The lifting head of a vial sampler hangs on an arm with thin sheet covers on both sides. Its underside is open behind the clamp. We want a floor there that also holds the covers' lower edges.

Datum: the arm's underside, z = 0; the arm's middle plane, x = 0; y from the clamp's axis toward the column. The arm is 10 mm thick, with M4 threads at y = 62 and 90. The covers' inner faces lie at x = -17.1 and 48.8 and end at z = -6. Each has holes for M3 screws at y = 44 and 83, z = -3. The clamp's mouth, with the sheet round it, takes all the room up to y = 32.3, and the column's face is at y = 104; the head slides past it.

It carries only the covers and an occasional push by hand, in solvent vapour. Plan for 200 a year.

This piece closes a gap and gives four sideways screws something to bite into. A folded sheet would need flanges and press nuts on two sides. A flat 6 mm aluminium plate takes the threads in its own edges, so I laser-cut the outline and drill the rest in a jig.

Six millimetres fill the height from the arm to the covers' lower edges. The M3 threads sit in the middle, with 1.5 mm of metal above and below. They are 6 mm deep.

The plate is 65.9 mm wide and touches both covers, so their screws pull them flat instead of bending them inward. It runs from y = 34 to 102, which leaves 1.7 mm to the mouth and 2 mm to the column. Two countersunk M4 screws go up into the arm, and their heads lie flush, so nothing catches on what passes under the head. The plate is anodised against vapour.

CAD program (FreeCAD, mm):

```python
"""Arm floor.

Heights count from the head's mouth: the arm's underside, z = 0 in the brief, lies at z = 32 here.
"""

import math
import FreeCAD as App
import Part
from FreeCAD import Vector

HEAD_R = 31
HEAD_T = 1.2
HEAD_REAR_X = 50
FRONT_WRAP, FRONT_FLAT, FRONT_FOLD = 138, 2, 3  # the front cover's arc, and the flat and the radius that lead to the arm
ARM_END_Y, ARM_UNDER = 102, 26
LID_H, LID_T = 128, 6
LID_SCREWS, FLOOR_Y = (62, 90), 34
FLOOR_MID, LID_MID = ARM_UNDER + LID_T / 2, LID_H + LID_T / 2
FRONT_COVER_SCREWS = [(y, h) for y in (44, 83) for h in (FLOOR_MID, LID_MID)]
REAR_COVER_SCREWS = [(14, LID_MID), (83, LID_MID), (44, FLOOR_MID), (83, FLOOR_MID)]
PITCH = {1.6: 0.35, 2: 0.4, 2.5: 0.45, 3: 0.5, 4: 0.7, 5: 0.8, 6: 1}
CLEAR = {1.6: 1.8, 2: 2.4, 2.5: 2.9, 3: 3.4, 4: 4.5, 5: 5.5, 6: 6.6}
UP = Vector(0, 0, 1)
AFT = Vector(1, 0, 0)
FORE = Vector(-1, 0, 0)


def slope(degrees):
    return math.tan(math.radians(degrees))


def at_x(x, points):
    return [Vector(x, y, z) for y, z in points]


def holes(body, points, way, d, depth):
    for p in points:
        body = body.cut(Part.makeCylinder(d / 2, depth, p, way))
    return body


def drilled(body, points, way, d, depth):
    """Blind holes that end in the drill's point."""
    body = holes(body, points, way, d, depth)
    for p in points:
        body = body.cut(Part.makeCone(d / 2, 0, d / 2 * slope(31), p + way * depth, way))
    return body


def tapped(body, points, way, m, depth):
    """Blind threads, drilled three pitches deeper than they are tapped."""
    body = drilled(body, points, way, round(m - PITCH[m], 2), depth + 3 * PITCH[m])
    return holes(body, points, way, m, depth)


def countersunk(body, points, way, m, depth):
    """For ISO 10642 heads."""
    body = holes(body, points, way, CLEAR[m], depth)
    for p in points:
        body = body.cut(Part.makeCone(1.12 * m, 0, 1.12 * m, p, way))
    return body


def arm_sides():
    """The insides of the covers along the arm."""
    heading = math.radians(180 - FRONT_WRAP)
    front = -(HEAD_R - HEAD_T / 2) * math.sin(heading)
    front += FRONT_FLAT * math.cos(heading)
    front += (FRONT_FOLD + HEAD_T / 2) * (1 - math.sin(heading))
    return front + HEAD_T / 2, HEAD_REAR_X - HEAD_T


def cover_threads(body, h):
    for screws, x, way in zip((FRONT_COVER_SCREWS, REAR_COVER_SCREWS), arm_sides(), (AFT, FORE)):
        body = tapped(body, at_x(x, [p for p in screws if p[1] == h]), way, 3, 6)
    return body


x0, x1 = arm_sides()
floor = Part.makeBox(x1 - x0, ARM_END_Y - FLOOR_Y, LID_T, Vector(x0, FLOOR_Y, ARM_UNDER))
floor = floor.makeFillet(1, [e for e in floor.Edges if e.BoundBox.ZLength > LID_T / 2])
floor = countersunk(floor, [Vector(0, y, ARM_UNDER) for y in LID_SCREWS], UP, 4, LID_T)
floor = cover_threads(floor, FLOOR_MID)

result = floor.removeSplitter()
Part.show(result)
```
